- Carries sea water and a 12 mm propeller shaft through the dry tail of an underwater vehicle. Inside 3.0 MPa, outside dry.
- Datum: the aft face of an aluminium drive plate; distances run aft.
- The aft end must seal in a 20 mm bore that runs from 137 to 168 mm.
- A wet bearing, 26 mm outside, sits from 14 to 22 mm. Another bearing takes the thrust, so this one must be free to shift.
- A coupling can enters from the plate's side with a 38 mm spigot, 12.5 mm long, which carries its own O-rings. Six M4 screws on 47 mm come through can and plate and pull the tube against the plate.
- A steering yoke swings round the tube about an axis at 88 mm. It needs a stop face at 71.3 mm. Its tiller touches 17 mm to one side and from 19 mm above the axis; aft of the face it allows 20 mm of diameter, and up to 24 mm in the last 2 mm before it. At the face the yoke's link passes 28 mm from the tube's axis; forward of it the link draws away, to 36 mm from the axis at 26 mm from the plate.
- The water inside stands still for weeks. 20 a year.

Still salt water in narrow gaps pits aluminium and can attack stainless steel, so the tube is titanium grade 2, turned from bar in one piece.

The long part is 20 mm outside and 14 mm inside. Pressure hardly loads it: 3.0 x 7 / 3 = 7 MPa, and 3.0 x 7 / 1.75 = 12 MPa where the O-ring grooves thin the wall. Two O-rings near its end, at 166 mm, seal it in the housing.

The head is 58 mm across to make room for the six blind M4 threads outside the 38 mm seal bore. The sea tries to push the can out with 3.0 x 1,134 = 3,400 N, about 570 N a screw. The bearing's seat is 10.5 mm long for a bearing of 8 mm, so it floats.

The yoke's stop is a shoulder of the same piece. The tiller first touches at √(17² + 19²) = 25.5 mm from the axis, so the shoulder is 54 mm across, which clears the link by 1 mm. That catches only about 1.5 mm of the tiller, enough for an occasional stop.

The part in build123d (millimetres):

```python
"""Stern tube. x runs forward from its aft end, so the plate's aft face is at x = 166.

The X_ constants run forward from the vehicle's stern; there the same face is at 300.
"""

import math
from collections import namedtuple
from build123d import *

SPIGOT = 35
EDGE = 0.5
LEAD = (2, 0.7)
PLAY = 0.04  # pilots and small seal lands, off the shaft
SMALL_GLAND_W = 2
SMALL_GLAND_DEPTH = 1.25
X_FIN_HOUSING = 150
X_CONE = 268
STERN_SPIGOT = 18
X_RUDDER = 212
FIN_STOP = 30
YOKE_T = 12
YOKE_REACH = 23  # from the yoke's axis to the tiller's tip, and as far on the other side
YOKE_SWING = round(YOKE_REACH * math.sin(math.radians(FIN_STOP)) + YOKE_T / 2 * math.cos(math.radians(FIN_STOP)), 1)
X_RUDDER_STOP, RUDDER_STOP_D = X_RUDDER + YOKE_SWING, 54  # a shoulder of this tube stops the rudder's yoke
BEARING_W = 8
WET_BEARING_D = 26
TUBE_D, TUBE_BORE, TUBE_HEAD_D, TUBE_HEAD, TUBE_GLANDS = 20, 14, 58, 26, (6, 14)
PLATE_PILOT = 3
BARRIER_SEAT_D = 38
BARRIER_SEAT = 13
BARRIER_PCD = 47
X_PLATE = X_CONE + SPIGOT - PLATE_PILOT
X_TUBE = X_FIN_HOUSING - STERN_SPIGOT + 2
X_WET_BEARING = X_PLATE - BARRIER_SEAT - 1 - BEARING_W
COARSE = {3: 0.5, 4: 0.7, 5: 0.8, 6: 1, 8: 1.25}  # ISO 261
TAP_DRILL = {3: 2.5, 4: 3.3, 5: 4.2, 6: 5, 8: 6.8}
FORE = Rot(0, 90, 0)


def circle(place, pcd, count=4, start=45):
    return [place * Rot(0, 0, start + k * 360 / count) * Pos(pcd / 2, 0, 0) for k in range(count)]


Via = namedtuple("Via", "along d")  # a point in the middle of an arc


def section(outline, axis):
    """Half section of a round piece from corners (along, diameter) or (along, diameter, chamfer)."""
    spots = [Vector(p[0], p[1] / 2) for p in outline]
    points = []
    for k, (corner, here) in enumerate(zip(outline, spots)):
        if len(corner) == 2:
            points.append((here, isinstance(corner, Via)))
            continue
        along, across = corner[2] if isinstance(corner[2], tuple) else (corner[2], corner[2])
        for other in (spots[k - 1], spots[(k + 1) % len(spots)]):
            way = (other - here).normalized()
            points.append((here + way * (along if abs(way.X) > abs(way.Y) else across), False))
    points.append(points[0])
    with BuildSketch(Plane.XY if axis == Axis.X else Plane.ZX) as half:
        with BuildLine():
            for k, ((a, skip), (b, via)) in enumerate(zip(points, points[1:])):
                if via:
                    ThreePointArc(a, b, points[k + 2][0])
                elif not skip:
                    Line(a, b)
        make_face()
    return half.sketch


def turn(outline, axis=Axis.X, mode=Mode.ADD):
    revolve(section(outline, axis), axis, mode=mode)


def groove(start, width, d0, d1, axis=Axis.X):
    turn([(start, d0), (start + width, d0), (start + width, d1), (start, d1)], axis, Mode.SUBTRACT)


def cut_round(places, outline, mode=Mode.SUBTRACT):
    with BuildPart(mode=Mode.PRIVATE) as cutter:
        turn(outline, Axis.Z)
    with Locations(*places):
        add(cutter.part, mode=mode)


Holes = namedtuple("Holes", "places d depth thread sink reamed blind", defaults=(0, 0, False, False))


def tapped(places, thread, depth, blind=True):
    return Holes(places, TAP_DRILL[thread], depth, thread, blind=blind)


def drilled_depth(holes):
    return holes.depth + (1.5 * COARSE[holes.thread] + 0.1 if holes.thread and holes.blind else 0)


def drill(*sets):
    for h in sets:
        deep, entry = drilled_depth(h), h.thread or h.d
        outline = [(0.5, 0), (0.5, h.sink + 1), ((h.d - h.sink) / 2, h.d)] if h.sink else [(0.5, 0), (0.5, entry)]
        outline += [(-h.depth, entry), (-h.depth, h.d), (-deep, h.d)] if deep > h.depth else [(-deep, entry)]
        cut_round(h.places, outline + [(-deep - 0.3 * h.d * h.blind, 0)])


TUBE_L = X_PLATE - X_TUBE
TUBE_THREADS = tapped(circle(Pos(TUBE_L, 0) * FORE, BARRIER_PCD, 6, 0), 4, 9)

d, stop, floor = TUBE_D - PLAY, X_RUDDER_STOP - X_TUBE, X_WET_BEARING - 1.5 - X_TUBE  # the forward bearing floats in its seat
with BuildPart() as tube:
    turn([(0, TUBE_BORE), (0, d, LEAD), (stop - 2, d), (stop, d + 4), (stop, RUDDER_STOP_D, 0.3), (TUBE_L - TUBE_HEAD, RUDDER_STOP_D),
          (TUBE_L - TUBE_HEAD, TUBE_HEAD_D, 1), (TUBE_L, TUBE_HEAD_D, EDGE), (TUBE_L, BARRIER_SEAT_D, LEAD),
          (TUBE_L - BARRIER_SEAT, BARRIER_SEAT_D), (TUBE_L - BARRIER_SEAT, WET_BEARING_D, EDGE), (floor, WET_BEARING_D), (floor, TUBE_BORE)])
    for at in TUBE_GLANDS:
        groove(at, SMALL_GLAND_W, TUBE_D - 2 * SMALL_GLAND_DEPTH, TUBE_D)
    drill(TUBE_THREADS)

result = tube.part
```
